- Holds the top of a blotting cassette shut, and is the handle by which the cassette is lifted out of buffer.
- Datum: floor of the notch in the cassette's top edge, 48 mm wide and 5 mm deep.
- Two perforated plates, outer faces 15.2 mm apart. In each, an 8.5 mm hole lies on the centreline, its centre 7.25 mm below the datum.
- Pads inside push the plates apart with about 35 N in all, shared with a hinge at the foot.
- Room: 2.9 mm beyond each outer face; 16.5 mm above the datum to a lid.
- Put on and pulled off by hand in wet gloves, before and after each blot.
- Tris-glycine, 20% methanol, 4 to 60 °C.
- 10,000 needed yearly.

One springy channel can do both jobs, closing and lifting, so there is no separate handle to fit. I mould it in polycarbonate, 1.6 mm thick, which leaves 1.3 mm free beyond each cassette face.

It is 44 mm wide and drops into the 48 mm notch, which locates it sideways. The jaws reach 7 mm down the plates, and their tips flare by 0.8 mm to start over the edges.

A pip in each jaw, 0.3 mm high with sloping flanks, clicks into the plate's hole. It sits 4.3 mm below the notch floor, where its upper side meets the hole's top edge, so the latch has no slack when lifted. The slopes let a firm pull release it. I estimate 13 N empty and up to 40 N loaded, to be tested.

A fin rises 11 mm above the notch floor for gloved fingers. Two small windows in the back let the mould reach behind the pips without slides.

The part in OpenSCAD (millimetres):

```openscad
// Latch. The origin is on the notch floor, midway between the plates; Y points up to the fin, Z across the plates.

$fn = 96;

DRAFT = 1;
PLATE_H = 82;
PLATE_T = 4;
NOTCH_H = 5;
HOLE_D = 8.5;
HOLE_PITCH = [12.5, 11.5];
HOLE_GRID = [7, 6];
GRID_Y = 41;
PAD_T = 3;
PAD_SQUEEZE = 0.4;
SANDWICH = 2;
GAP = SANDWICH + 2 * (PAD_T - PAD_SQUEEZE);
STACK = GAP + 2 * PLATE_T;
// a spring clip, with a fin to lift the cassette by
LATCH_W = 44;
LATCH_T = 1.6;
LATCH_REACH = 7;
LIFT_H = 11;
// a pip in each jaw clicks into the plate's top middle hole
PIP_D = 2.6;
PIP_TOP = 1;
PIP_H = 0.3;
// the mould reaches each pip through the latch's back
WINDOW_W = 3.6;
WINDOW_H = 1.5;
PIP_Y = GRID_Y + (HOLE_GRID[1] - 1) * HOLE_PITCH[1] / 2 + (HOLE_D - PIP_D) / 2 - (PLATE_H - NOTCH_H);

gap = STACK / 2;
BEND_R = 1.5;
eps = 0.01;

// half of the clip's profile, from its middle out to one jaw, with its outer bend rounded
module section() {
    fall = 0.1 / (LATCH_REACH + LATCH_T);
    slope = atan(fall);
    bend = [LATCH_T - BEND_R, gap + LATCH_T - 0.1 + BEND_R * fall - BEND_R / cos(slope)];
    steps = $fn / 4;
    polygon(concat(
        [[0, 0], [0, gap], [1.2 - LATCH_REACH, gap + 0.06], [-LATCH_REACH, gap + 0.8], [-LATCH_REACH, gap + LATCH_T]],
        [for (i = [0 : steps]) let (a = (90 - slope) * (1 - i / steps)) bend + BEND_R * [cos(a), sin(a)]],
        [[LATCH_T, LATCH_T / 2], [LIFT_H, LATCH_T / 2 - 0.1], [LIFT_H, 0]]
    ));
}

// the latch's outline from the front, drafted towards the fin
module drafted_sides() {
    tip = LATCH_W / 2 - (LATCH_REACH + LIFT_H) * tan(DRAFT);
    linear_extrude(2 * STACK, center = true)
        polygon([[-LATCH_W / 2, -LATCH_REACH], [LATCH_W / 2, -LATCH_REACH], [tip, LIFT_H], [-tip, LIFT_H]]);
}

module pip() {
    translate([0, PIP_Y, gap])
        rotate_extrude()
            polygon([[0, -PIP_H], [PIP_TOP / 2, -PIP_H], [PIP_D / 2, 0], [PIP_D / 2, 1], [0, 1]]);
}

module window() {
    translate([-WINDOW_W / 2, -eps, gap - WINDOW_H])
        cube([WINDOW_W, LATCH_T + 2 * eps, WINDOW_H]);
}

module latch() {
    difference() {
        union() {
            intersection() {
                rotate([90, 0, 90])
                    linear_extrude(LATCH_W + 2, center = true)
                        union() {
                            section();
                            mirror([0, 1]) section();
                        }
                drafted_sides();
            }
            pip();
            mirror([0, 0, 1]) pip();
        }
        window();
        mirror([0, 0, 1]) window();
    }
}

latch();
```
